This is the body of a robot arm's base and shoulder joints. It holds the drive and carries the next joint on its side.

Heights are along the joint axis, from the output's coupling face:

- 12: the body may begin here; a spanner needs the gap below.
- 13–28: output bearing, 95 mm outside, with sixteen M4 holes on an 83 circle.
- 51–61: fixed reducer ring, 85 outside, sixteen M4 holes on a 75 circle. Its screws, M4 × 30 of class 12.9 tightened to 4 N m, end in the motor can behind it. A 62 mm cup turns inside.
- 61–103: motor can, 97 outside.
- 123: circuit board, 86 across.
- 129: the cover's joint crosses the axis here, tilted 18°; the cover has a radius of 58.

The next joint's face is 70 mm from the axis, centred at 85. It has a 72 mm spigot, 2 mm long, and takes ten M4 screws on a 98 circle. Wires pass there from the board.

A 2 mm gauge pin finds the joint's zero. It goes through a notch in the output flange into a reamed hole in the body's front face, 4 mm deep, 54.25 mm from the axis and 23° round from the neck (from X toward Y in the program).

A hard stop puts 370 N m about the axis. The inside must stay dust-tight. 800 a year.

A barrel with a side neck would waste most of a milled block, and 800 a year pay for patterns. So it is sand cast in A356, then bored, milled and painted.

The 58 mm barrel radius leaves 10.5 mm of wall round the output bearing, 9 round the motor can and 4.5 at the board. A 23 mm thick web separates bearing and reducer ring, with 1.5 mm of room round the turning cup. Screws pass through it from the front, heads sunk under the bearing. They clamp ring and can: 16 × 5 kN × 0.15 × 37.5 mm = 450 N m by friction, above the 370 of a stop.

The can's close bore is only 12 mm long. Behind it the bore opens by 0.5 mm in radius, so the long drive slides in freely until the end.

The neck joins the barrel with a 6 mm blend. Its face has ten blind M4 threads, a 72 mm recess and an 18 mm wide slot for the wires.

The part in CadQuery (millimetres):

```python
"""Large housing."""

import math
import cadquery as cq

COUPLING_SCREWS = 10
BAND_T = 1.6
SLIDE_RING_T = 1.4
WALL, WAIST, BLEND = 4.5, 1.5, 6  # housings: rear wall, taper of the neck, blend into the barrel
NECK_FLOOR = 2.5  # wall between a neck's recess and the board's room
INDEX_D, INDEX_ANGLE, INDEX_INSET, INDEX_DEPTH = 2, 23, 0.75, 4  # a gauge pin through the flange's notch into the housing finds a joint's zero

r, neck, bolt_r = 58, 70, 49
m, plate, front, pilot_r = 4, 5, 12, 36
centre, length, slant, seam = 85, 156, 18, 27
ring_d, ring_w, ring_z, race_d = 95, 15, 13, 64
outer_pcd, ring_screws = 83, 16  # of the outer bearing ring, and as many of the circular spline between them
spline_z, spline_d, spline_w, spline_pcd = 51, 85, 10, 75
can_d, can_end = 97, 103
coupling_screw, outer_screw, spline_screw = 12, 20, 30
PITCH, CLEAR, SINK = 0.7, 4.5, 7.5  # M4

seat = ring_z + ring_w
spline_end = spline_z + spline_w
spline_seat = spline_end + m + 3 - spline_screw  # where the heads of the circular spline's screws bear
neck_depth = neck - r + WALL - NECK_FLOOR
flange_r = r - BAND_T - SLIDE_RING_T

# Barrel and neck, blended
neck_axis = cq.Plane(origin=(0, 0, centre), xDir=(0, 0, -1), normal=(1, 0, 0))
skin = (
    cq.Workplane(cq.Plane(origin=(0, 0, front), xDir=(-1, 0, 0), normal=(0, 0, 1)))
    .cylinder(length, r, centered=(True, True, False))
    .union(cq.Workplane(obj=cq.Solid.makeCone(r - WAIST, r, neck).moved(neck_axis.location)))
)
skin = skin.edges().filter(lambda e: e.geomType() not in ("CIRCLE", "LINE")).fillet(BLEND)

slope = math.tan(math.radians(slant))
seam_plane = cq.Plane(origin=(0, 0, length - seam), xDir=(1, 0, slope), normal=(-slope, 0, 1))
skin = skin.cut(cq.Workplane(seam_plane).rect(400, 400).extrude(150))

# Turned bore
web, can, step = race_d / 2 + 0.5, can_d / 2, spline_end - 1
housing_bore = (
    cq.Workplane("XZ")
    .polyline([
        (0, front), (ring_d / 2 + 0.5, front), (ring_d / 2, front + 0.5), (ring_d / 2, seat),
        (web + 0.5, seat), (web, seat + 0.5), (web, spline_z), (spline_d / 2, spline_z),
        (spline_d / 2, step - 0.5), (spline_d / 2 + 0.5, step), (can, step), (can, step + 12),
        (can + 0.5, step + 13), (can + 0.5, can_end - 4.3), (can + 0.8, can_end - 4),
        (r - WALL, can_end - 4), (r - WALL, length), (0, length),
    ])
    .close()
    .revolve(360, (0, 0, 0), (0, 1, 0))
)

# Recess in the neck
face = cq.Workplane("YZ", origin=(neck, 0, centre))
piece = skin.cut(housing_bore).cut(face.circle(pilot_r).extrude(-neck_depth))
piece = piece.faces(">X").edges(cq.selectors.RadiusNthSelector(0)).chamfer(0.4)

# The slot in the neck's floor, through which the wires reach the board
low, high = -8, pilot_r - 1
wire_window = (
    cq.Workplane("YZ", origin=(neck, 0, centre))
    .center(0, (low + high) / 2)
    .rect(18, high - low)
    .extrude(-(neck - can_d / 2 + 2))
    .edges("|X")
    .fillet(8)
)
piece = piece.cut(wire_window)

# Screw holes of the bearing and the circular spline, from the bearing's seat
seat_plane = cq.Workplane(cq.Plane(origin=(0, 0, seat), xDir=(1, 0, 0), normal=(0, 0, -1)))
bearing_depth = outer_screw - ring_w + m + 1.5
piece = (
    piece.copyWorkplane(seat_plane)
    .polarArray(outer_pcd / 2, 180 / ring_screws, 360, ring_screws)
    .cboreHole(m - PITCH, m, bearing_depth, bearing_depth + 3 * PITCH)
)
piece = (
    piece.copyWorkplane(seat_plane)
    .polarArray(spline_pcd / 2, 0, 360, ring_screws)
    .cboreHole(CLEAR, SINK, spline_seat - seat, spline_z - seat)
)

# Index hole
index_r, index_angle = flange_r - INDEX_INSET, math.radians(INDEX_ANGLE)
piece = piece.cut(
    cq.Workplane("XY", origin=(0, 0, front))
    .moveTo(index_r * math.cos(index_angle), index_r * math.sin(index_angle))
    .circle(INDEX_D / 2)
    .extrude(INDEX_DEPTH)
)

# The screw ring in the neck's face
coupling_depth = coupling_screw - plate + 1.5
piece = (
    piece.copyWorkplane(cq.Workplane("YZ", origin=(neck, 0, centre)))
    .polarArray(bolt_r, 0, 360, COUPLING_SCREWS)
    .cboreHole(m - PITCH, m, coupling_depth, coupling_depth + 3 * PITCH)
)

result = piece
```
